Depot staff open this cover to reach a carrier's battery plug and fuses. It also holds the vents that cool the electrics.

All places from the centre of the opening behind it:

- Opening 200 wide x 212 high, in a flat upright wall.
- Four M6 threads in that wall, at x ±113, z ±85.
- Flat rubber gasket between cover and wall, 2 mm thick, squeezed to 1.7.
- Two snap-in louvred vents: each needs a 92 mm square cut-out in 2 mm sheet, has a 106 mm square frame outside and reaches 12 mm behind the sheet's face. Both must breathe into the opening.
- Room: 130 mm up to the deck frame, 136 down to a tow eye, 160 to each side.
- Rain, garden hose, knocks from behind. 300 a year.

The vents' barbs are made for 2 mm sheet, and that settles the thickness. In S235 it is stiff enough over a 200 mm opening, and a flat laser-cut plate needs no tool.

At 250 x 250 mm the cover laps the opening by 25 mm at the sides and 19 mm above and below. That gives the gasket a continuous land, with the four screws outside the opening, 12 mm from the cover's edge. Their holes are 6.6 mm. The corners are rounded to 8 mm because hands handle them.

The vents stand one above the other, 108 mm apart. Their 106 mm frames then clear each other by 2 mm, and the two cut-outs span 200 mm, inside the opening's 212. A 16 mm web remains between them. Side by side they would need 200 mm of width, all that the opening has.

The part in CadQuery (millimetres):

```python
"""Rear cover, its gasket side at z = 0 and y upward. The centre of the opening is at y = 242, not at the origin."""

import cadquery as cq

THIN = 2
CLEAR = {3: 3.4, 4: 4.5, 6: 6.6, 8: 9}  # ISO 273 medium
COVER_Z = 242
COVER = (250, 250, 8)
COVER_SCREWS = (226, 170)
VENT_CUT = 92
VENT_PITCH = 108


def pattern(at, across=0, along=0):
    """Two or four places about a centre."""
    return sorted({(at[0] + i * across / 2, at[1] + j * along / 2) for i in (-1, 1) for j in (-1, 1)})


COVER_HOLES = pattern((0, COVER_Z), *COVER_SCREWS)
VENT_AT = pattern((0, COVER_Z), along=VENT_PITCH)


def rounded_plate(place, size, thickness):
    """A plate with rounded corners, centred on a place; its size is width, height and corner radius."""
    width, height, radius = size
    return (
        cq.Workplane("XY")
        .pushPoints([place])
        .rect(width, height)
        .extrude(thickness)
        .edges("|Z")
        .fillet(radius)
    )


def cover_plate(thickness, *windows):
    """The rear cover's outline with its screw holes, and windows given by place and size."""
    plate = rounded_plate((0, COVER_Z), COVER, thickness)
    for place, size in windows:
        plate = plate.cut(rounded_plate(place, size, thickness))
    holes = cq.Workplane("XY").pushPoints(COVER_HOLES).circle(CLEAR[6] / 2).extrude(thickness)
    return plate.cut(holes)


result = cover_plate(THIN, *[(place, (VENT_CUT, VENT_CUT, 1)) for place in VENT_AT])
```
